- One screw holds down a drone's rear hatch, whose front edge is hooked in. This post carries the screw's clamping force to the deck and keeps the hatch down.
- Datum: the deck's upper face z = 0, on the screw's axis.
- Deck: 1.3 mm ASA sheet with a 6.5 mm hole.
- Nut plate below: M4, from z −1.4 to −5.4.
- Screw: M4 × 40 button head with a thread lock patch, from outside.
- Hatch: thin sheet, its outer face at about z 33. A socket bonded under it will be shaped to suit the post, within 48 mm across.
- The post stays with the hatch when the screw is out.
- Load: up to 40 N of suction on the hatch, plus the screw's pull.
- Rain, 0 to 40 °C; opened often.
- 60 a year.

The hatch is thin sheet and must not be squeezed by the screw. A rigid post therefore takes the clamping, and a shoulder on it holds the hatch. Aluminium turned from bar gives both in one piece, and anodising protects it where it is handled.

The post is 34.5 mm high, so the M4 × 40 screw reaches through the whole nut plate. The lower 24 mm is a 9 mm shank. Above it the head is 14 mm, which leaves a 2.5 mm shoulder all round to bear down on the hatch's socket. The bore is 4.5 mm, and the top edge has a 1 mm chamfer. The post is glued into the socket, so that it stays with the hatch when the screw is out; the shoulder, not the glue, takes the suction.

The foot bears on a ring between 9 and 6.5 mm, only 30 mm². ASA yields at about 40 MPa, which is 1.2 kN here, and under a lasting load it creeps well below that. At 10 MPa the ring bears 0.3 kN, still seven times the suction. So the screw is tightened by only 0.2 × 300 N × 4 mm = 0.24 N m beyond what its thread lock patch takes to turn, and the hatch's instructions must state this.

The part in CadQuery (millimetres):

```python
"""Rear hatch post."""

import cadquery as cq

M4_CLEAR = 4.5
REAR_POST_H = 34.5
REAR_POST_SHANK = (9, 24)
POST_D = 14

height = REAR_POST_H
shank_d, shank_h = REAR_POST_SHANK

result = (
    cq.Workplane("XY")
    .circle(shank_d / 2)
    .extrude(shank_h)
    .union(
        cq.Workplane("XY", origin=(0, 0, shank_h))
        .circle(POST_D / 2)
        .extrude(height - shank_h)
        .faces(">Z")
        .chamfer(1)
    )
    .faces(">Z")
    .workplane(origin=(0, 0, height))
    .hole(M4_CLEAR)
)
```
